- In a slip clutch, this piece stands between a steel hub that may slip and the disc springs that press it. It must turn with the shaft, so that slip never reaches springs or nut, and adds some friction itself.
- Datum: the hub's shoulder, z toward the springs. The shoulder has a hole of 17.7 and lies in a 23 bore with a 0.5 corner radius.
- Shaft: hexagon 11.92 across flats, ending at z = 2; an M10 thread follows.
- Spring: rim 22.5, bore 11.2, force 1.7 kN. It must never ride onto the hexagon.
- Wear lets hub, washer and springs creep up to 1 mm toward -z. A fixed cone ends at z = -1.
- Greased; 300 a year.

Bronze slips on steel without seizing, so the washer is phosphor bronze, turned, with a broached hexagon of 12 across flats that slides along the shaft as the clutch wears.

Thickness follows from that wear. The springs may move 1 mm and the hexagon ends at z = 2, so their seat must start at z = 3: the washer is 3 thick.

The outside is 22.6, which runs 0.2 clear of the hub's bore yet supports the spring's whole 22.5 rim. That is why only the front edge is chamfered, by 0.5, to clear the hub's corner radius. The rubbing ring left is 17.7 to 21.6, about 120 mm², and carries 14 MPa. With greased friction of 0.12 its share of the torque is 0.12 x 1,700 N x 9.9 mm = 2 N m, which the short grip on the hexagon has to take.

The part in CadQuery (millimetres):

```python
"""Clutch washer. It turns with the shaft, so that a slipping hub can't work on springs and nut."""

import math

import cadquery as cq

EDGE = 0.3
LEAD_IN = 0.5
HEX_AF = 12
CLUTCH_WASHER_D = 22.6
CLUTCH_WASHER_T = 3


def hexagon_hole(length):
    hexagon = cq.Workplane("XY").polygon(6, HEX_AF / math.cos(math.pi / 6)).extrude(length)
    edges = (
        cq.Workplane("XZ")
        .polyline([
            (0, 0),
            (HEX_AF / 2 + EDGE, 0),
            ((HEX_AF - 1) / 2, 0.5 + EDGE),
            ((HEX_AF - 1) / 2, length - 0.5 - EDGE),
            (HEX_AF / 2 + EDGE, length),
            (0, length),
        ])
        .close()
        .revolve(360, (0, 0), (0, 1))
    )
    return hexagon.union(edges)


washer = (
    cq.Workplane("XY")
    .circle(CLUTCH_WASHER_D / 2)
    .extrude(CLUTCH_WASHER_T)
    .faces("<Z")
    .edges()
    .chamfer(LEAD_IN)
    .cut(hexagon_hole(CLUTCH_WASHER_T))
)

result = washer
```
